Behind the upper ferrule of a drop-out fuseholder, this part stops the holder 2 mm past shut and carries a 9 mm round hook rod, from which line workers hang a tool. Measured from an M8 bolt's axis and the underside of the steel bar it is bolted to, the 30 mm ferrule stands upright at 107 mm ahead, from 58 to 97 mm below; the hook rod crosses at 78 mm ahead and 49 mm below, hood sides 40 mm apart flank the bolt, and a contact leaf overhead slopes from 10 mm above at 31 mm ahead to 26 mm below at 86 mm. The tool pulls down with 150 N at 150 mm ahead, a hard shove on the holder brings 170 N backward at 60 mm below, and 30,000 a year go outdoors for decades.

Strength sets the sizes here. The part is one strip of S355 steel, 5 mm thick, stamped and bent. It is galvanised after the hook rod is welded on, so the weld is covered too.

From the bolt it runs forward, slopes down under the contact leaf, and ends in an upright face 2 mm behind the shut ferrule. That face overlaps the ferrule by about 12 mm of height.

The strip is 30 mm wide, but its root is 39 mm. The wide root fits between the hood's sides with 0.5 mm of play each side, so a side push on the hooks cannot turn it on its single bolt. It also leaves 30 mm of steel beside the 9 mm hole. The tool gives 150 x 150 / 125 mm³ = 180 MPa there; a 30 mm root would see 257 MPa. The shove gives 170 x 57.5 / 125 = 78 MPa.

CAD program (OpenSCAD, mm):

```openscad
// Support bar. The origin is on the bolt's axis, at the middle of the root's thickness:
// 2.5 mm below the underside of the steel bar that the brief measures from.

$fn = 96;

BOLT_HOLE = 9;
STRAP_W = 30;
STRIP_CORNER = 3;
HOOD_W = 44;
HOOD_T = 2;
SUPPORT = [[-13, 0], [39, 0], [87.5, -45], [87.5, -68]];
SUPPORT_T = 5;
SUPPORT_ROOT_L = 40;
SUPPORT_PLAY = 0.5;  // its root is keyed between the hood's sides
eps = 0.1;

SUPPORT_Y = HOOD_W / 2 - HOOD_T - SUPPORT_PLAY;
SUPPORT_ROOT_TO = SUPPORT[0][0] + SUPPORT_ROOT_L;
// The slanted flanks run on into the strap, so only the root's outer corners are round.
ROOT_RUN = 1.5;
SUPPORT_ROOT = [
    [SUPPORT[0][0], SUPPORT_Y],
    [SUPPORT_ROOT_TO, SUPPORT_Y],
    [SUPPORT_ROOT_TO + ROOT_RUN * SUPPORT_T, SUPPORT_Y - ROOT_RUN * (SUPPORT_Y - STRAP_W / 2)]
];

// A whole outline from its half at +y.
function both_sides(half) =
    concat(half, [for (i = [len(half) - 1 : -1 : 0]) [half[i][0], -half[i][1]]]);

// An outline with its outer corners rounded.
module rounded(radius) {
    offset(r = radius) offset(delta = -radius) children();
}

// The side view of a strip that is bent along a path.
// The path starts level, bends only downwards and ends upright.
module strip_side(path, thickness, bend) {
    first = path[0];
    last = path[len(path) - 1];
    reach = 2 * (bend + thickness);

    // The area below the path, shrunk to the centres of the bends
    module core() {
        offset(delta = -(bend + thickness / 2))
            polygon(concat(
                [[first[0] - reach, first[1]]],
                [for (i = [1 : len(path) - 2]) path[i]],
                [[last[0], last[1] - reach], [first[0] - reach, last[1] - reach]]
            ));
    }

    intersection() {
        difference() {
            offset(r = bend + thickness) core();
            offset(r = bend) core();
        }
        // square ends
        translate([first[0], last[1]])
            square([last[0] - first[0] + thickness, first[1] - last[1] + thickness]);
    }
}

// A bent strip with round corners at its lower end.
module strip(path, width, thickness, bend) {
    first = path[0];
    last = path[len(path) - 1];

    intersection() {
        rotate([90, 0, 0])
            linear_extrude(width + 2 * eps, center = true)
                strip_side(path, thickness, bend);
        translate([first[0] - thickness, 0, 0])
            rotate([90, 0, 90])
                linear_extrude(last[0] - first[0] + 2 * thickness)
                    rounded(STRIP_CORNER)
                        translate([-width / 2, last[1]])
                            square([width, first[1] - last[1] + 2 * thickness]);
    }
}

difference() {
    union() {
        strip(SUPPORT, STRAP_W, SUPPORT_T, SUPPORT_T);
        linear_extrude(SUPPORT_T, center = true)
            rounded(STRIP_CORNER)
                polygon(both_sides(SUPPORT_ROOT));
    }
    cylinder(h = SUPPORT_T + 2 * eps, r = BOLT_HOLE / 2, center = true);
}
```
